- A reduction gear in a robot car's drive. It turns freely on the wheel's own 3 mm steel axle, six times as fast as the axle and in the same direction, at about 790 rpm.
- Datum: the outer face of the gear that is fixed on the axle. A fixed thrust face stands 5.55 mm outward from it.
- Driven by a 12-tooth acetal pinion, module 0.5, shifted out by 0.3 module, at 2.2 to 5.4 mm from the datum, 12.5 mm from the axle.
- Drives a 36-tooth acetal wheel, module 0.5, shifted in by 0.3 module, at 0.7 to 2.5 mm, 12 mm from the axle.
- The case leaves a radius of 10.2 mm round the axle.
- Torque up to 20 mN m with the motor stalled.
- Light grease, 6,000 a year.

The centre distances settle the teeth: 12.5 mm with a 12-tooth pinion asks for 38, and 12 mm with a 36-tooth wheel asks for 12. Both sets are one nylon moulding. Its mates are acetal, and unlike plastics wear each other less.

The small teeth are shifted out by 0.3 module and the large ones in by as much. The centre distances stay the same, and the pinion gets thicker roots, with 0.95 mm of wall round the bore. The wheel's tips reach 9.85 mm, inside the 10.2 mm of room.

The pinion is 3.05 mm long, so it covers its mate's whole face and holds the wheel 0.7 mm clear of it. The wheel is 2.2 mm thick. In all the gear is 5.25 mm long and has 0.15 mm of play at each end.

The bore is 3.15 mm, which runs freely on the axle. It has a lead-in at the pinion's end, the end that goes on first.

The model, in build123d:

```python
"""Idle gear. Turns freely on the axle.

Z runs outward from the pinion's end, which lies 0.15 mm outward from the datum.
Names in _W are places counted outward from the gearbox's inner wall, 14.8 mm inward of the datum.
"""

import math
from build123d import *

ON_BASE = (Align.CENTER, Align.CENTER, Align.MIN)
LEAD_IN = 0.3
AXLE_D = 3.0
MODULE, PRESSURE_ANGLE, SHIFT, BACKLASH = 0.5, 20.0, 0.3, 0.1
IDLE_TEETH = 38
IDLE_PINION = 12
GEAR_FACE = 2.2
GEAR_PLAY = 0.15
END_PLAY = 0.15
AXLE_WHEEL_W = 12.6
IDLE_WHEEL_W = 18.0
IDLE_W = AXLE_WHEEL_W + GEAR_FACE + END_PLAY


def polar(radius, angle):
    return (radius * math.cos(angle), radius * math.sin(angle))


def gear_outline(teeth, pinion):
    """Involute teeth with one tooth on +X. Pinions are shifted out and have short tips; wheels are shifted in."""
    shift, alpha = (SHIFT if pinion else -SHIFT), math.radians(PRESSURE_ANGLE)
    pitch = MODULE * teeth / 2
    base, root = pitch * math.cos(alpha), pitch + MODULE * (shift - 1.25)
    tip = pitch + MODULE * (shift + (0.85 if pinion else 1))
    thickness = MODULE * (math.pi / 2 + 2 * shift * math.tan(alpha)) - BACKLASH / 2
    involute = lambda angle: math.tan(angle) - angle
    half = lambda r: thickness / (2 * pitch) + involute(alpha) - involute(math.acos(min(base / r, 1)))
    foot = base if base > root + 0.1 else root
    flank = (foot, (3 * foot + 2 * tip) / 5, tip)
    step = 2 * math.pi / teeth
    with BuildSketch() as outline:
        with BuildLine():
            for a in (k * step for k in range(teeth)):
                for way in (-1, 1):
                    ThreePointArc(*[polar(r, a + way * half(r)) for r in flank])
                    if foot > root:
                        Line(polar(root, a + way * half(foot)), polar(foot, a + way * half(foot)))
                ThreePointArc(polar(tip, a - half(tip)), polar(tip, a), polar(tip, a + half(tip)))
                ThreePointArc(polar(root, a + half(foot)), polar(root, a + step / 2), polar(root, a + step - half(foot)))
        make_face()
    return outline.sketch


def bore(diameter, start, end, lead=LEAD_IN):
    """A bore along Z with a lead-in at its lower end."""
    with BuildPart() as hole:
        with Locations((0, 0, start)):
            Cylinder(diameter / 2, end - start, align=ON_BASE)
            Cone(diameter / 2 + lead, diameter / 2, lead, align=ON_BASE)
    return hole.part


wheel = IDLE_WHEEL_W - IDLE_W
with BuildPart() as gear:
    extrude(gear_outline(IDLE_PINION, True), wheel)
    extrude(Plane.XY.offset(wheel) * gear_outline(IDLE_TEETH, False), GEAR_FACE)
    add(bore(AXLE_D + GEAR_PLAY, 0, wheel + GEAR_FACE), mode=Mode.SUBTRACT)

result = gear.part
```
